In each wing of a target aircraft a crank turns the spanwise push of a servo rod into a fore-and-aft push on the aileron's link. It swings about 14 degrees each way on an upright brass post of 9.95 mm diameter, with 8.3 mm of height between the post's shoulder and a washer. From the post's centre, the rod's eye is 50 mm forward and the link's eye 22 mm outboard. Both eyes are balls 12 mm wide with 5 mm bores, which stand on the crank's upper face; M5 x 20 bolts come from above. A stalled servo pushes the rod with up to 840 N. One pattern must suit left and right wings. Quantity: 2,400 a year.

At stall the link sees 840 × 50 / 22 = 1,910 N, and the post the two together, about 2,090 N. A flat plate carries both arms, so nothing needs folding or welding. I cut it by laser from 8 mm 6061-T6, then drill and ream the pivot and tap the eyes in a jig, because their spacing sets the aileron's throw.

The 8 mm thickness leaves 0.3 mm of play under the washer. It also gives the M5 bolts 8 mm of thread: 12 mm of ball and 8 mm of plate use the whole 20 mm, with nothing sticking out below. A plain tapped hole does not lock them, though, and a lost bolt frees the aileron, so they go in with medium-strength threadlocker. The threads are degreased first, and each bolt is wetted only once it is through its ball, on the 8 mm that stand out, so that none creeps into the ball's socket. It cures for a day before the aileron is worked, and a bolt that has been undone gets fresh threadlocker.

The 10 mm bore runs directly on the post at an average of 2,090 / (10 × 8) = 26 MPa. But the balls' middles lie 10 mm above the plate's, so the load also tilts the crank on the post. That adds 6 × 2,090 × 10 / (10 × 8²) = 196 MPa at the bore's edges, about 220 MPa in all. 6061-T6 yields at about 276 MPa and half-hard brass at about 310 MPa, so a stall does not crush them, but there is little to spare. Frequent stalls would wear the edges: the post must be greased, and a crank whose bore has worn loose replaced. The web between the arms is filled in, so halfway along the long arm it is over 30 mm wide and bends at only about 16 MPa. Turned over and tapped through, the plate fits the other wing.

The part in build123d (millimetres):

```python
"""Bellcrank."""

import math
from build123d import *

BELLCRANK_ARMS = (22, 50)
BELLCRANK_T = 8
BELLCRANK_BORE = 10


def sin(degrees):
    return math.sin(math.radians(degrees))


def tan(degrees):
    return math.tan(math.radians(degrees))


def outline(plane, corners, radii=0):
    """A polygon with rounded corners."""
    radii = radii if isinstance(radii, (list, tuple)) else [radii] * len(corners)
    points, edges, ends = [Vector(*c) for c in corners], [], []
    for k, (p, r) in enumerate(zip(points, radii)):
        a, b = (points[k - 1] - p).normalized(), (points[(k + 1) % len(points)] - p).normalized()
        half = a.get_angle(b) / 2
        ends.append((p + a * (r / tan(half)), p + (a + b).normalized() * (r / sin(half) - r), p + b * (r / tan(half))) if r else (p, p, p))
    for k, r in enumerate(radii):
        edges += [Edge.make_line(ends[k - 1][2], ends[k][0])] + ([Edge.make_three_point_arc(*ends[k])] if r else [])
    return plane.location * Face(Wire(edges))


BELLCRANK_EYES = ((BELLCRANK_ARMS[0], 0), (0, -BELLCRANK_ARMS[1]))

a, b = BELLCRANK_ARMS
with BuildPart() as crank:
    extrude(outline(Plane.XY, [(-11, 11), (a + 9, 8), (a + 9, -6), (7, -b - 8), (-8, -b - 8)], [10, 6, 6, 6, 6]), BELLCRANK_T / 2, both=True)
    Hole(BELLCRANK_BORE / 2)
    with Locations(*BELLCRANK_EYES):
        Hole(2.5)  # tapped M5; threadlocker holds the bolts

result = crank.part
```
